A demolition robot's largest cylinder is pinned by its base eye between two pairs of upright plates on the turret. One of these parts on each side seats the pin. Distances are from the arm's middle plane, outward.

- Cylinder eye: ends at 30 mm, and needs 1 mm of side play.
- Inner plate: 68 to 83 mm. Outer plate: 122 to 147 mm. Both are weldable steel, with holes cut to suit.
- Pin: 49.8 mm diameter, made to length to suit. It does not turn in this part.
- The pin's head or cap, 64 mm across, bears on the outer end. The head has a flat 26 mm from the axis, and beside it a stop of 10 x 30 mm is welded on, starting 26.5 mm from the axis.
- Load: 200 kN of push and 150 kN of pull on the pin at relief pressure, half on each side.
- Both seats must line up after welding.
- Yearly need: 200.

If the pin rested only in the plates, its first support would be 38 mm from the eye, and it would bend over that gap. I therefore run one sleeve from 31 mm, just clear of the eye, through both plates to 161 mm. It is 130 mm long and is welded to each plate. The average pressure under the pin is low: 100 kN on 50 x 130 mm is 15 N/mm².

The outside is 90 mm. The far corners of the pin's stop lie 39.5 mm from the axis, so the end face still has a rim for the weld. The 14 mm beyond the outer plate leave room for the plate's own weld.

S355 hollow bar saves drilling out a solid core, and it welds well. The sleeve is turned with 1 mm chamfers, and the 50 mm bore is finished by line-boring once both are welded in.

The model, in CadQuery:

```python
"""Lug boss. Drawn along z, outward from its inner end, which lies 31 mm from the arm's middle plane."""

import cadquery as cq

CHEEK_Y = (122, 147)
BOSS_PROUD, EYE_HALF, SIDE_PLAY = 14, 30, 1
BIG_PIN = 50
BIG_BOSS = 90


def sleeve(outside, bore, start, end, lead=1):
    """A turned ring with lead-in chamfers."""
    return (
        cq.Workplane("XY", origin=(0, 0, start))
        .circle(outside / 2)
        .circle(bore / 2)
        .extrude(end - start)
        .faces("|Z")
        .edges()
        .chamfer(lead)
    )


RAM_SEAT = EYE_HALF + SIDE_PLAY
outside = BIG_BOSS
pin = BIG_PIN
inner = RAM_SEAT
faces = CHEEK_Y

result = sleeve(outside, pin, 0, faces[1] + BOSS_PROUD - inner)
```
